Three of these flyweights swing out to grip a scooter clutch's 107 mm bell. The datum is the clutch axis, the shoe's lower face and its own pivot at 0 degrees.

- Pivot pin: 7.9 mm, radius 41.5; its 12 mm flange starts at height 15.5. The next pivot is at 120 degrees.
- Tie plate at 0, drive plate at 17.
- Rubber stop: 9 mm, radius 40, 95 degrees, heights 11.5 to 17. It limits the swing to 5 degrees.
- Return springs, 8.6 mm outside, 1.6 mm wire, at height 4.75: from radius 41 at 57 degrees to the next shoe's heel, radius 36.5 at -15 degrees.
- Lining: bonded on at radius 49.5, from 24.5 to 112.5 degrees.
- A 57 mm spring works inside.

To grip in time it must weigh at least 105 g. Top speed is 9,000 rpm; volume 300,000 a year.

Weight in a small space decides the material. Die-cast zinc gives 117 g; aluminium in this shape would give about 47 g. Casting also forms the eyes, grooves and pockets, so only the pivot bore is drilled, to 8 mm.

The body is an arc from radius 30, which clears the inner spring by 1.5 mm, to 49.5 under the lining. It is 16.5 mm high and so misses the drive plate by 0.5 mm. The outer walls have 1 degree of draft.

Round the bore is a boss of 7 mm radius. The toe is hollowed to 8.2 mm round the next pivot, which leaves 1.2 mm between neighbours. The heel steps down to 15.1 mm, 0.4 mm below the pin's flange.

The stop's groove is 9.3 mm wide and curves 5 degrees about the pivot, so its ends limit the swing. A recess 9.7 mm high under the toe houses the spring and the next shoe's ear. Pockets in the top even out the walls. The one that starts at 14 degrees runs for 30 degrees, which leaves 1.8 mm of zinc at the top before the pocket that starts at 57; at 32 degrees only 0.4 mm would be left, too thin to fill reliably.

The model, in FreeCAD:

```python
"""Shoe."""

import FreeCAD as App
import Part
from FreeCAD import Vector
from math import asin, atan2, cos, degrees, hypot, radians, sin, tan

PLATE_T = 3
PLATE_Z = 59
SHOES, PIVOT_R, DAMPER_R, DAMPER_ANGLE = 3, 41.5, 40, 95
CHAMFER = 0.5
SHOE_R, SHOE_Z, SHOE_H, HEEL_ANGLE, TOE_ANGLE, DRAFT = 49.5, 39, 16.5, -5.5, 112.5, 1
PAD_R, PAD_Y, PAD_L, PAD_H, STEP_ANGLE = 51, 2, 12, 4, 9.5
SHOE_INNER_R, BOSS_R, SHOE_GAP, SWING = 30, 7, 1.2, 5  # the bell, not the damper, bears the shoe until 2.8 mm has worn away
EYE_D, EYE_Z, EYE_T, EAR_R, TOE_EYE, HEEL_EYE = 3.5, 3, 3.5, 4, (41, 57), (36.5, -15)
RECESS_H, RECESS_R, HOOK_ROOM = 9.7, 42.5, 4.5
POCKET_DRAFT, POCKETS = 3, ((33.5, -1, 8, 3, 6), (39.5, 14, 30, 7.5, 4), (40, TOE_EYE[1], 17, 7, EYE_Z + EYE_T))  # radius, start, angle, width and floor
PIVOT_D = 8
PIVOT_FLANGE_T = 1.5
END_PLAY = 0.4
DAMPER_D = 9
DAMPER_H = 5.5
DAMPER_PLAY = 0.3
DAMPER_SQUEEZE = 0.1
UNDER_Z = PLATE_Z - PLATE_T
HEEL_H = UNDER_Z - PIVOT_FLANGE_T - END_PLAY - SHOE_Z


def polar(r, angle, z=0):
    return Vector(r * cos(radians(angle)), r * sin(radians(angle)), z)


def drafted(height, angle):
    """How far a drafted wall leans over its height."""
    return height * tan(radians(angle))


def line(a, b):
    return Part.LineSegment(a, b).toShape()


def arc(a, b, c):
    return Part.Arc(a, b, c).toShape()


def bottom_face(solid):
    return min(solid.Faces, key=lambda f: f.CenterOfMass.z)


def upright_edges(solid):
    return [e for e in solid.Edges if e.BoundBox.ZLength > 0.5]


def sector(r0, r1, a0, a1, inset=0):
    """A ring sector, with all its sides moved inward by the inset."""
    r0, r1, middle = r0 + inset, r1 - inset, (a0 + a1) / 2
    t0, t1 = degrees(asin(inset / r0)), degrees(asin(inset / r1))
    p0, p1 = polar(r0, a0 + t0), polar(r1, a0 + t1)
    p2, p3 = polar(r1, a1 - t1), polar(r0, a1 - t0)
    return Part.Wire([
        line(p0, p1),
        arc(p1, polar(r1, middle), p2),
        line(p2, p3),
        arc(p3, polar(r0, middle), p0),
    ])


def arc_slot(r, start, angle, width, centre=Vector(0, 0, 0)):
    """The outline of a slot with round ends, along an arc."""
    inner, outer, end = r - width / 2, r + width / 2, start + angle
    tip_r, tip_angle = hypot(r, width / 2), degrees(atan2(width / 2, r))
    p0, p1 = centre + polar(inner, start), centre + polar(outer, start)
    p2, p3 = centre + polar(outer, end), centre + polar(inner, end)
    return Part.Wire([
        arc(p0, centre + polar(tip_r, start - tip_angle), p1),
        arc(p1, centre + polar(outer, start + angle / 2), p2),
        arc(p2, centre + polar(tip_r, end + tip_angle), p3),
        arc(p3, centre + polar(inner, start + angle / 2), p0),
    ])


def hook_slot(eye, way, width):
    """The outline of a straight slot with round ends, from the eye to beyond the ear."""
    far = eye + polar(2 * EAR_R, way)
    side, tip = polar(width / 2, way + 90), polar(width / 2, way)
    return Part.Wire([
        line(eye - side, far - side),
        arc(far - side, far + tip, far + side),
        line(far + side, eye + side),
        arc(eye + side, eye - tip, eye - side),
    ])


def loft(lower, z0, upper, z1):
    wires = [wire.translated(Vector(0, 0, z)) for wire, z in ((lower, z0), (upper, z1))]
    return Part.makeLoft(wires, True, True)


PIVOT, DAMPER_AT = polar(PIVOT_R, 0), polar(DAMPER_R, DAMPER_ANGLE)
NEXT = 360 / SHOES
TOE_AT, HEEL_AT = polar(*TOE_EYE), polar(HEEL_EYE[0], HEEL_EYE[1] + NEXT)
PULL_WAY = degrees(atan2(HEEL_AT.y - TOE_AT.y, HEEL_AT.x - TOE_AT.x))


def shoe_outline(inset):
    """The shoe's outline, moved inward by the inset."""
    boss = Part.makeCylinder(BOSS_R - inset, 1, PIVOT)
    gap = Part.makeCylinder(BOSS_R + SHOE_GAP + inset, 1, PIVOT)
    gap = gap.rotated(Vector(0, 0, 0), Vector(0, 0, 1), NEXT)
    body = Part.Face(sector(SHOE_INNER_R, SHOE_R, HEEL_ANGLE, TOE_ANGLE, inset)).extrude(Vector(0, 0, 1))
    body = body.fuse(boss).cut(gap).removeSplitter()
    # outer corners
    corners = [e for e in upright_edges(body) if e.CenterOfMass.distanceToPoint(PIVOT) > BOSS_R + 1]
    body = body.makeFillet(0.6 - inset, corners)
    # inner corners beside the boss
    corners = [e for e in upright_edges(body) if e.CenterOfMass.distanceToPoint(PIVOT) < BOSS_R + 1]
    body = body.makeFillet(0.6 + inset, corners)
    return bottom_face(body).OuterWire


def pad_outline(inset):
    """The pad's outline, moved inward by the inset."""
    corner = Vector(PAD_R - 4 + inset, PAD_Y - PAD_L / 2 + inset, 0)
    body = Part.makeBox(4 - 2 * inset, PAD_L - 2 * inset, 1, corner)
    return bottom_face(body.makeFillet(1 - inset, upright_edges(body))).OuterWire


def recess_outline(inset):
    """The recess's outline, moved inward by the inset."""
    body = Part.Face(sector(SHOE_INNER_R - 3, RECESS_R, TOE_EYE[1] + 6, NEXT, inset)).extrude(Vector(0, 0, 1))
    return bottom_face(body.makeFillet(2 - inset, upright_edges(body))).OuterWire


def shoe_recess():
    """The room under the toe for the spring and for the next shoe's ear, and under each eye for a hook."""
    recess = loft(recess_outline(0), 0, recess_outline(drafted(RECESS_H, POCKET_DRAFT)), RECESS_H)
    top = max(recess.Faces, key=lambda f: f.CenterOfMass.z)
    recess = recess.makeFillet(0.5, top.Edges)
    for eye, way in ((polar(*TOE_EYE), PULL_WAY), (polar(*HEEL_EYE), PULL_WAY + 180 - NEXT)):
        lower, upper = [
            hook_slot(eye, way, room)
            for room in (HOOK_ROOM, HOOK_ROOM - 2 * drafted(EYE_Z, POCKET_DRAFT))
        ]
        recess = recess.fuse(loft(lower, 0, upper, EYE_Z))
    return recess.removeSplitter()


def pocket(r, start, angle, width, floor, centre=Vector(0, 0, 0)):
    """A pocket in the shoe's top, along an arc."""
    floor_width = width - 2 * drafted(SHOE_H - floor, POCKET_DRAFT)
    body = loft(
        arc_slot(r, start, angle, floor_width, centre),
        floor,
        arc_slot(r, start, angle, width, centre),
        SHOE_H,
    )
    return body.makeFillet(0.5, bottom_face(body).Edges)


shoe = loft(shoe_outline(0), 0, shoe_outline(drafted(SHOE_H, DRAFT)), SHOE_H)

# pad on the heel
shoe = shoe.fuse(loft(pad_outline(0), 0, pad_outline(drafted(PAD_H, 2 * DRAFT)), PAD_H))

# ear for the spring of the shoe behind
ear_top = 2 * EAR_R - 2 * drafted(EYE_Z + EYE_T, POCKET_DRAFT)
shoe = shoe.fuse(
    loft(
        arc_slot(*HEEL_EYE, -HEEL_EYE[1], 2 * EAR_R),
        0,
        arc_slot(*HEEL_EYE, -HEEL_EYE[1], ear_top),
        EYE_Z + EYE_T,
    )
).removeSplitter()

# step under the pin's flange
step = (SHOE_INNER_R - 3, PAD_R, -2 * STEP_ANGLE, STEP_ANGLE)
step_draft = drafted(SHOE_H - HEEL_H, POCKET_DRAFT)
shoe = shoe.cut(loft(sector(*step), HEEL_H, sector(*step, -step_draft), SHOE_H))

for r, start, angle, width, floor in POCKETS:  # cored for even walls and for the toe's eye
    shoe = shoe.cut(pocket(r, start, angle, width, floor))

# damper pocket: its ends stop the swing
to_damper = DAMPER_AT - PIVOT
shoe = shoe.cut(
    pocket(
        to_damper.Length,
        degrees(atan2(to_damper.y, to_damper.x)),
        SWING,
        DAMPER_D + DAMPER_PLAY,
        UNDER_Z - DAMPER_H + DAMPER_SQUEEZE - SHOE_Z,
        PIVOT,
    )
)
shoe = shoe.cut(shoe_recess())

shoe = shoe.cut(Part.makeCylinder(PIVOT_D / 2, HEEL_H, PIVOT))
shoe = shoe.cut(
    Part.makeCone(PIVOT_D / 2, PIVOT_D / 2 + CHAMFER, CHAMFER, PIVOT + Vector(0, 0, HEEL_H - CHAMFER))
)

for eye in (TOE_EYE, HEEL_EYE):
    hole = Part.makeCone(EYE_D / 2 - drafted(EYE_T, POCKET_DRAFT), EYE_D / 2, EYE_T, polar(*eye, EYE_Z))
    shoe = shoe.cut(hole)

result = shoe
Part.show(result)
```
